If a limit switch fails, a lifting carriage must run against something solid at each end of its stroke. This part is that something.

- It stands on the side of a steel column with a 10 mm wall, at an M12 threaded hole. Inside the column a counterweight passes 2 mm from the wall, so the screw must not stand out there.
- A lug on the carriage comes along the column. It covers the band from 33 to 53 mm out from the column's face and should stop 10 to 20 mm short of the hole's axis.
- The lug may rest on it with the full weight, 4.5 kN, arriving at 14 mm/s.
- It must come off so that the carriage can be removed.
- Welding shop, dust and spatter. 120 a year.

A round post needs no alignment about its screw, so I turn it from C45 bar: 30 mm in diameter and 52 long. The lug then bears on it from 33 to 51 mm out, where the end's chamfer begins, and its face stops 15 mm from the axis.

With the force at the middle of that band, 4.5 kN x 42 mm is 189 N m at the foot. The section there, 30 mm less a 13.5 mm hole, has a modulus of 2,540 mm3, so the stress is 74 MPa. To keep the post from tipping over its foot's edge, which lies 14.5 mm from the axis inside a small chamfer, the screw must pull at least 189 N m / 14.5 mm = 13.0 kN, which an M12 gives easily.

The screw, an M12 x 50, passes through 40 mm of the post and 10 mm of wall, so it ends flush inside the column; a longer one would catch the counterweight. Its head sinks into a 20 mm counterbore, 12 deep, at the outer end, where bending is small and the lug can't catch it.

CAD program (build123d, mm):

```python
"""Lift stop."""

from build123d import *

CLEAR = {4: 4.5, 5: 5.5, 6: 6.6, 8: 9, 10: 11, 12: 13.5, 14: 15.5, 16: 17.5}
COUNTERBORE = {8: 15, 10: 17, 12: 20}  # as deep as the head is high
lift_post_d = 30
lift_post_length = 52
lift_post_screw = 12


def outline(corners, plane=Plane.XY):
    """A polygon; a third number at a corner chamfers it."""
    points = []
    for before, corner, after in zip([corners[-1], *corners], corners, [*corners[1:], corners[0]]):
        here = Vector(corner[:2])
        points += [here + (Vector(p[:2]) - here).normalized() * corner[2] for p in (before, after)] if len(corner) > 2 else [here]
    with BuildSketch(plane) as sketch:
        Polygon(*points, align=None)
    return sketch.sketch


def half_section(corners):
    """Corners (radius, z) of a turned piece."""
    return outline(corners, Plane.XZ)


diameter = lift_post_d
length = lift_post_length
screw = lift_post_screw

r, hole, bore = diameter / 2, CLEAR[screw] / 2, COUNTERBORE[screw] / 2
with BuildPart() as post:
    revolve(half_section([(hole, 0), (r, 0, 0.5), (r, length, 1), (bore, length), (bore, length - screw), (hole, length - screw)]), Axis.Z)

result = post.part
```
